Under the thin top sheet of a dryer's hood, 858 mm long inside, four ribs run lengthwise, 300 and 510 mm to each side of the middle, to keep the sheet flat and carry a control box. Fan openings of 115 mm diameter lie in rows at 0 and 410 mm to each side, and a reflector hangs 28 mm below the sheet, with cooling air flowing between the two. The box weighs 100 N and stands on two of the ribs with four M6 legs, 175 mm either way from mid-length, so each leg brings 25 N; the two outer ribs also rest on the hood's hanging brackets, which reach under their ends. It gets hot there, and one pattern should serve all 800 ribs a year.

A hat section gives the most stiffness for little height, and it is folded from the same 1 mm stainless 430 as a hood would be, so the two grow alike in the heat.

The 24 mm crown lies against the sheet for spot welds. The two 10 mm brims point outward at the bottom, where hanging brackets can be welded on flat. The rib is 12 mm high and leaves 16 mm for the air. It is 44 mm wide over the brims and stays clear of the fan openings.

Two 6.6 mm holes at ±175 mm take the leg screws, whose heads fit inside the hat. All four ribs have them, so there is only one pattern.

A leg 254 mm from the hood's end wall makes 25 × 254 = 6.4 N m. On the rib alone, with about 196 mm³ at the leg's hole, that is 32 MPa. The length of 840 mm stops 9 mm short of each end wall, clear of the bends.

CAD program (build123d, mm):

```python
"""Stiffener."""

from build123d import *

SIDES = (-1, 1)
CLEAR = {3: 3.4, 4: 4.5, 5: 5.5, 6: 6.6, 8: 9, 10: 11}  # ISO 273 clearance holes


def corners(a, b):
    return [(i * a, j * b) for i in SIDES for j in SIDES]


HOOD_T = 1
STIFFENER_L, HAT_W, HAT_H, HAT_BRIM = 840, 24, 12, 10
BOX_LEGS = corners(175, 105)


def disc(d, z0, z1, places=((0, 0),), plane=Plane.XY, mode=Mode.ADD):
    with BuildSketch(plane.offset(z0)) as sketch:
        with Locations(*places):
            Circle(d / 2)
    extrude(sketch.sketch, z1 - z0, dir=plane.z_dir, mode=mode)


def holes(d, z0, z1, places=((0, 0),), plane=Plane.XY):
    disc(d, z0, z1, places, plane, Mode.SUBTRACT)


def folded(line, t, plane, start, end):
    """Sheet folded along a line of corners, with the metal on the line's left and an inner radius of one thickness."""
    points = [Vector(p) for p in line]
    ways = [(b - a).normalized() for a, b in zip(points, points[1:])]
    lefts = [Vector(-w.Y, w.X) for w in (ways[0], *ways, ways[-1])]
    backs = [p + (a + b) * (t / (1 + a.dot(b))) for p, a, b in zip(points, lefts, lefts[1:])]
    with BuildSketch(plane.offset(start)) as sketch:
        Polygon(*points, *reversed(backs), align=None)
        for front, back, before, after in zip(points[1:], backs[1:], ways, ways[1:]):
            outer, inner = (front, back) if before.cross(after).Z > 0 else (back, front)
            fillet(sketch.vertices().sort_by_distance(inner)[0], t)
            fillet(sketch.vertices().sort_by_distance(outer)[0], 2 * t)
    extrude(sketch.sketch, end - start, dir=plane.z_dir)


half = [(HAT_W / 2 + HAT_BRIM, HOOD_T - HAT_H), (HAT_W / 2, HOOD_T - HAT_H), (HAT_W / 2, 0)]
with BuildPart() as hat:
    folded(half + [(-y, z) for y, z in reversed(half)], HOOD_T, Plane.YZ, -STIFFENER_L / 2, STIFFENER_L / 2)
    holes(CLEAR[6], -HOOD_T, 0, [(x, 0) for x, _ in BOX_LEGS[::2]])

result = hat.part
```
